- Keeps spray and rain out of a drone's electronics bay where a flat lid covers the service opening.
- Datum: centre of the opening, which is 168 mm (x) by 154 mm (y) with 10 mm corners, in a flat plate.
- Spacers hold the lid 3 mm above the plate. They are 8 mm across and stand at (±96, ±65) and (0, ±89).
- The lid is 1.5 mm sheet, so the seal must be soft.
- It is opened for repairs and must stay with the plate.
- No pressure, only splashes and mist. 300 a year.

A thin lid would bow over a hard rubber seal, so this is soft closed-cell foam. At 4 mm thick it is squeezed by a quarter when the lid lands on its spacers, and the spacers stop anyone from crushing it.

The ring starts 1 mm outside the opening's edge, so it doesn't hang into the hole, and is 6 mm wide. That makes it 182 x 168 mm outside, which leaves 1 mm to the nearest spacers on both axes. The corners follow the opening's, so the width stays even all round.

One closed ring has no joints to leak. A steel-rule die cuts it in one stroke, and it is taped to the plate so that it stays when the lid comes off.

The part in CadQuery (millimetres):

```python
"""Hatch gasket. The deck is the hatch's lid; its spacers set the squeeze, a quarter."""

import cadquery as cq

HATCH = (168, 154)
HATCH_CORNER = 10
GASKET_FROM = 1
GASKET_W = 6
GASKET_T = 4


def hatch_block(grow=0.0):
    return (
        cq.Workplane("XY")
        .rect(HATCH[0] + 2 * grow, HATCH[1] + 2 * grow)
        .extrude(GASKET_T)
        .edges("|Z")
        .fillet(HATCH_CORNER + grow)
    )


result = hatch_block(GASKET_FROM + GASKET_W).cut(hatch_block(GASKET_FROM))
```
